When a robot arm loses power, a pin drops beside each motor shaft and has to catch a toothed disc on it. This disc sits loosely on the 14 mm shaft, squeezed between two friction linings of 26 mm outside diameter, and slips at 0.69 N m at most. The pin stands 20.5 mm from the shaft's axis; its 3 mm stem is always there, and a 7 mm collar on it starts 0.4 mm above the disc and falls 2 mm in 2.4 ms. The fastest shafts turn at 6,060 rpm, and the collar should still fall into a gap at that speed. We make 18,000 a year.

The number of teeth follows from time. With 4 mm teeth and the 7 mm collar, each tooth blocks about 28° of the turn. Three teeth leave gaps of 92°, which stay open for 2.5 ms at 6,060 rpm, just over the pin's 2.4. Four teeth would leave 62° and 1.7 ms, and the collar would land on top of a tooth more often.

The tips reach 18.6 mm from the axis. They clear the stem by nearly 0.4 mm and overlap the collar by 1.6. At 1.5 mm thick, the whole edge of a tooth meets the collar once it has dropped. Between the teeth the body stays outside 13 mm radius, so the linings always rub on full metal.

At 0.69 N m the collar pushes on the tooth's rounded corner with about 46 N, some 40 MPa at the tooth's root. Hardness is there for the knocks: the star is stamped from annealed spring steel, then hardened and tempered. The 14.2 mm hole lets it slip freely.

The model, in build123d:

```python
"""Brake star."""

from math import cos, radians, sin
from build123d import *

BRAKE_SEAT = 14
STAR_THICK, STAR_ROOT, STAR_TIP, STAR_TEETH, STAR_TOOTH = 1.5, 14, 18.6, 3, 4


def polar(radius, angle, z=0):
    return radius * cos(radians(angle)), radius * sin(radians(angle)), z


def star_outline():
    """Corners as (x, y, radius); a gap faces +x."""
    corners = []
    for k in range(STAR_TEETH):
        for along, across in ((STAR_ROOT, -0.5), (STAR_TIP, -0.5), (STAR_TIP, 0.5), (STAR_ROOT, 0.5)):
            corner = Vector(along, across * STAR_TOOTH).rotate(Axis.Z, (k + 0.5) * 360 / STAR_TEETH)
            corners.append((corner.X, corner.Y, 0.8))
        corners += [(*polar(STAR_ROOT, (k + 1) * 360 / STAR_TEETH + side)[:2], 10) for side in (-17, 17)]
    return corners


def rounded_outline(corners):
    with BuildSketch() as sketch:
        Polygon(*[corner[:2] for corner in corners], align=None)
        for x, y, radius in corners:
            fillet(sketch.vertices().sort_by_distance((x, y, 0))[0], radius)
    return sketch.sketch


with BuildPart() as star:
    extrude(rounded_outline(star_outline()), STAR_THICK)
    Hole(BRAKE_SEAT / 2 + 0.1)

result = star.part
```
